Growers fill a drone's spray tank from buckets, with straw and grit in the water. A removable strainer has to hang in the filler neck. The neck has a ledge, taken as datum, with a 66 mm bore below it and a 72 mm bore above; the closed cap is 16 mm above the ledge. About 90 mm below the ledge is free. Ten litres should run through in half a minute. The narrowest passage further on is a 1.5 mm hole. It sits in pesticide and is lifted out and knocked clean every day. Yearly need: 1,000.

I mould a basket in PP, which stands the chemicals and the knocking. It must come from a plain two-part tool to be worth moulding at 1,000 a year, and that decides the slots.

A lip 70 mm across and 1.2 mm thick rests on the ledge with 2 mm of overlap. The basket tapers from 65 to 50 mm over 45 mm, with a 1.2 mm wall, so it lifts out easily.

Thirty upright slots start 8 mm below the ledge and run out at the foot. Ribs in the cavity form them, shut against the core and draw off downward without slides. Their open area is about 30 x 37 x 1.02 = 1,130 mm². Ten litres in 30 s pass at 0.29 m/s, which needs little head.

The price is slot width, which grows toward the foot. Slots 1 mm wide at the top would end at 1.65 mm, so over the lowest 8 mm or so, grit slightly larger than 1.5 mm could pass and block the 1.5 mm hole further on. I therefore start them at 0.7 mm: with the same draft they end at 1.35 mm. Flat chaff can slip through edgewise even then; stopping that, or finer straining, needs a mesh liner.

CAD program (build123d, mm):

```python
"""Strainer. A slotted basket that hangs on the ledge in the filler's neck; the slots widen downward and run out at its foot."""

import math
from build123d import *

def sin(angle):
    return math.sin(math.radians(angle))


def tan(angle):
    return math.tan(math.radians(angle))


LEAD_IN = 0.5
DRAFT = 1
FILLER_NECK = FILLER_D, FILLER_PITCH, FILLER_BORE, FILLER_HOLE, FILLER_L = 80, 3, 66, 72, 19  # M80 x 3
BASKET_LIP, BASKET_FOOT, BASKET_DEPTH, BASKET_WALL, BASKET_SLOTS, BASKET_SLOT = 2.5, 25, 45, 1.2, 30, (0.7, -8)  # a slot's width and top; the draft widens it to 1.35 at the foot, less than the 1.5 mm hole further on


def outline(points):
    """A face through (x, y) corners; a third number rounds that corner."""
    spots, runs = [Vector(*p[:2]) for p in points], []
    for k, p in enumerate(points):
        here, radius = spots[k], p[2] if len(p) > 2 else 0
        back, on = (spots[k - 1] - here).normalized(), (spots[(k + 1) % len(spots)] - here).normalized()
        half = back.get_angle(on) / 2
        leg = radius / tan(half)
        runs.append((here + back * leg, here + (back + on).normalized() * (radius / sin(half) - radius), here + on * leg) if radius else (here,))
    edges = []
    for run, following in zip(runs, runs[1:] + runs[:1]):
        if len(run) == 3:
            edges.append(Edge.make_three_point_arc(*run))
        if (following[0] - run[-1]).length > 1e-6:
            edges.append(Edge.make_line(run[-1], following[0]))
    face = Face(Wire(edges))
    return face if face.normal_at().Z > 0 else -face


def half_section(outside, inside=None, axis="Z"):
    """The half section of a turned piece from its (radius, station) profiles."""
    points = outside + (inside[::-1] if inside else [(0, outside[-1][1]), (0, outside[0][1])])
    return Face(Wire.make_polygon([(r, 0, s) if axis == "Z" else (s, r, 0) for r, s in points]))


def both_sides(half):
    """The corners of a right half, and their mirror images."""
    return half + [(-x, *rest) for x, *rest in half[::-1]]


def basket_r(z):
    """The strainer's outside radius."""
    mouth = FILLER_BORE / 2 - 0.5
    return mouth + (mouth - BASKET_FOOT) * z / BASKET_DEPTH


mouth, floor, (wide, top) = basket_r(0), BASKET_WALL - BASKET_DEPTH, BASKET_SLOT
inside, spread = basket_r(floor) - BASKET_WALL, (top + BASKET_DEPTH) * tan(DRAFT / 2)
with BuildPart() as basket:
    revolve(half_section([(mouth + BASKET_LIP, BASKET_WALL), (mouth + BASKET_LIP, 0), (mouth, 0), (BASKET_FOOT, -BASKET_DEPTH), (0, -BASKET_DEPTH)],
                         [(basket_r(BASKET_WALL) - BASKET_WALL, BASKET_WALL), (inside, floor), (0, floor)]), Axis.Z)
    with BuildSketch(*[Plane.YZ.rotated((0, 0, 360 * k / BASKET_SLOTS)).offset(inside - LEAD_IN) for k in range(BASKET_SLOTS)]):
        add(outline(both_sides([(wide / 2 + spread, -BASKET_DEPTH), (wide / 2, top)])))
    extrude(amount=mouth - inside, mode=Mode.SUBTRACT)

result = basket.part
```
